An upright frame stands at each end of a robot's cargo bay and holds the skin round it. Both ends should use the same piece: 400 a year.

Datum: frame's plane y = 0, bay toward +y, centreline x = 0, floor z = 0; mm. The skin's outer face is at x ±214 at z 385 and leans out 2 degrees above.

- Deck, top at z 353: M5 at x ±145, y 22.
- Side panels: M4 inserts 13 under the outer face, y 17, z 465 and 615, screwed from inside.
- End shell: M4 inserts behind the frame, 15 under the outer face, z 405 and 535.
- Tub rim: underside z 650.5, M4 at x ±178, y 17.
- One end only: latch, M4 at x 16, z 577 and 612, pulled up with 500 N; M12 sensor, upright, at x 55, y 17.
- A hand must reach through to the end shell's plugs.

Fixings point in three directions here, so I cut one blank from 2 mm 5052 and bend tabs for those that the flat sheet can't take. This alloy bends well at a radius of one thickness, and it needs no paint inside the skin.

A foot, 340 mm wide, stands on the deck. Four side tabs, each 28 mm wide, lie parallel to the leaning side panels, so their screws pull square. Four flat ears take the end shell. Two tabs on top carry the tub's rim at z 650.5.

The screws for panels and shell have 5.5 mm holes for M4, so the skin's seams can be set before tightening. Tub and latch get clinch nuts, because nobody can hold a nut there.

A window of 220 x 175 mm with 30 mm corners lets a hand through. The latch's holes and the sensor's tab are on every piece and stay unused at one end, which costs less than a second version.

The model, in build123d:

```python
"""Bulkhead. Frame at each end of the bay, which lies toward +y; its tabs take the side panels, the tub and the lid's switch, its ears an end shell."""

from math import cos, radians, sin, tan
from build123d import *

WALL = 3
DRAFT = 1.5
WAIST_Z = 385
WAIST_X = 214
UPPER_LEAN = 2
LOWER_LEAN = 8
BOSS_H = 9
BOSS_OFF = 17
INSERT_FLANGE = (8, 1)
SHELL_BLOCK, PANEL_HOLE = (24, 25, 20), 5.5  # blocks of the end shells take their screws from the bay; M4 has room to set the seams
PANEL_BOSS_Z, SHELL_BLOCK_Z = (465, 615), (405, 535)
SHEET = 2
DECK_Z = 350
DECK_T = 3
DECK_SCREW_X = 145
FOOT_HOLE = 22
DECK_TOP = DECK_Z + DECK_T
TUB_Z = 653.5
TUB_SCREW_X = 178
TAB_W = 28
LATCH_SCREWS = [(16, 577), (16, 612)]
LID_SWITCH_X = 55
LID_SWITCH_D = 12
CLEAR = {3: 3.4, 4: 4.5, 5: 5.5, 6: 6.6, 8: 9}
CLINCH = {3: (4.2, 6.3, 1.5), 4: (5.4, 7.9, 2), 5: (6.4, 8.7, 2)}  # shank, body, height
SIDES = (-1, 1)
CUT = Mode.SUBTRACT


def slope(angle):
    return tan(radians(angle))


def pair(dx, at=(0, 0)):
    return [(at[0] + i * dx / 2, at[1]) for i in SIDES]


def half_width(z):
    return WAIST_X + (z - WAIST_Z) * slope(UPPER_LEAN if z > WAIST_Z else LOWER_LEAN)


def facing(at, way, x=None):
    """A place whose z points along way."""
    return Location(Plane(origin=at, z_dir=way, x_dir=x))


def pierce(plane, points, d, reach=SHEET + 1):
    """Holes square to a plane, reach deep to both sides of it."""
    with Locations(plane), Locations(*points):
        Cylinder(d / 2, 2 * reach, mode=CUT)


def outline(*points, r=0):
    """A polygon with its corners rounded by r, or by the third number of a point."""
    with BuildSketch() as sketch:
        Polygon(*(p[:2] for p in points), align=None)
        for p in points:
            if radius := p[2] if len(p) > 2 else r:
                fillet(sketch.vertices().sort_by_distance((*p[:2], 0))[0], radius)
    return sketch.sketch


def pane(w, h, r, at=(0, 0)):
    """A window with round corners; with r = h / 2, a slot."""
    with BuildSketch() as sketch, Locations(at):
        SlotOverall(w, h) if 2 * r >= h else RectangleRounded(w, h, r)
    return sketch.sketch


def bent(points, t=SHEET, r=None):
    """Section of a bent sheet whose middle runs through points, with inside radius r (one thickness as a rule)."""
    spots, r = [Vector(*p) for p in points], r or t
    ways = [(b - a).normalized() for a, b in zip(spots, spots[1:])]
    lefts = [Vector(-w.Y, w.X) for w in ways]
    mitres = [lefts[0], *((a + b) / (1 + a.dot(b)) for a, b in zip(lefts, lefts[1:])), lefts[-1]]
    turns = [0, *(1 if a.cross(b).Z > 0 else -1 for a, b in zip(ways, ways[1:])), 0]
    faces = [[(*tuple(p + m * (s * t / 2))[:2], turn and (r if turn == s else r + t)) for p, m, turn in zip(spots, mitres, turns)] for s in SIDES]
    return outline(*faces[0], *faces[1][::-1])


HALF = SHEET / 2
TAB_DEPTH, BULKHEAD_WINDOW = WALL + BOSS_H + INSERT_FLANGE[1], (220, 175, 30, (0, 478))  # a hand reaches the end shells' plugs through it
BLOCK_DEPTH, SWITCH_TAB_Z = WALL + (HALF + INSERT_FLANGE[1]) * slope(DRAFT) + SHELL_BLOCK[0] / 2, TUB_Z - 25


def wall_at(side, z):
    """Where a bulkhead at y = 0 would meet the show face: x points outward, z up the wall."""
    return Plane((side * half_width(z), 0, z), (side * cos(radians(UPPER_LEAN)), 0, -sin(radians(UPPER_LEAN))),
                 (side * sin(radians(UPPER_LEAN)), 0, cos(radians(UPPER_LEAN))))


def boss_seat(side, z, depth):
    """On the axis of a side panel's boss, depth under the show face, with z pointing inward."""
    wall = wall_at(side, z)
    return facing(wall.origin + Vector(0, BOSS_OFF, 0) - wall.x_dir * depth, -wall.x_dir)


def block_seat(side, z):
    """Where the insert of an end shell's block lies on the back of a bulkhead, with z pointing into the bay."""
    wall = wall_at(side, z)
    return facing(wall.origin - Vector(0, HALF, 0) - wall.x_dir * BLOCK_DEPTH, (0, 1, 0), wall.x_dir)


seat = TUB_Z - WALL
low, high, edge = DECK_TOP + 6, seat - 6, TAB_DEPTH + 7
with BuildPart() as bulkhead:
    with BuildSketch(Plane.XZ):
        right = [(half_width(WAIST_Z) - edge, low, 2), (half_width(WAIST_Z) - edge, WAIST_Z), (half_width(high) - edge, high, 2),
                 (TUB_SCREW_X - 22, high, 3), (TUB_SCREW_X - 34, high - 21, 5)]
        add(outline(*right, *[(-p[0], *p[1:]) for p in right[::-1]]))
        add(pane(*BULKHEAD_WINDOW), mode=CUT)
        with Locations(*LATCH_SCREWS):
            Circle(CLINCH[4][0] / 2, mode=CUT)
    extrude(amount=HALF, both=True)
    extrude(Plane.YZ * bent([(0, low + 5), (0, DECK_TOP + HALF), (FOOT_HOLE + 10, DECK_TOP + HALF)]), amount=DECK_SCREW_X + 25, both=True)
    pierce(Plane.XY.offset(DECK_TOP), pair(2 * DECK_SCREW_X, (0, FOOT_HOLE)), CLEAR[5])
    for side in SIDES:
        extrude(Plane.YZ.offset(side * TUB_SCREW_X) * bent([(0, high - 5), (0, seat - HALF), (BOSS_OFF + 10, seat - HALF)]), amount=TAB_W / 2, both=True)
        pierce(Plane.XY.offset(seat), [(side * TUB_SCREW_X, BOSS_OFF)], CLINCH[4][0])
        for z in PANEL_BOSS_Z:
            tab = bent([(-edge - 5, 0), (-TAB_DEPTH - HALF, 0), (-TAB_DEPTH - HALF, side * (BOSS_OFF + 9))])
            extrude(wall_at(side, z) * tab, amount=TAB_W / 2, both=True)
            pierce(Plane(boss_seat(side, z, TAB_DEPTH)), [(0, 0)], PANEL_HOLE)
        for z in SHELL_BLOCK_Z:
            ear = Plane(block_seat(side, z))
            extrude(ear * pane(40, TAB_W, 4, (-10, 0)), amount=SHEET)
            pierce(ear, [(0, 0)], PANEL_HOLE)
    tab = bent([(0, SWITCH_TAB_Z - 10), (0, SWITCH_TAB_Z), (BOSS_OFF + LID_SWITCH_D, SWITCH_TAB_Z)])
    extrude(Plane.YZ.offset(LID_SWITCH_X) * tab, amount=TAB_W / 2, both=True)
    pierce(Plane.XY.offset(SWITCH_TAB_Z), [(LID_SWITCH_X, BOSS_OFF)], LID_SWITCH_D + 0.4)

result = bulkhead.part
```
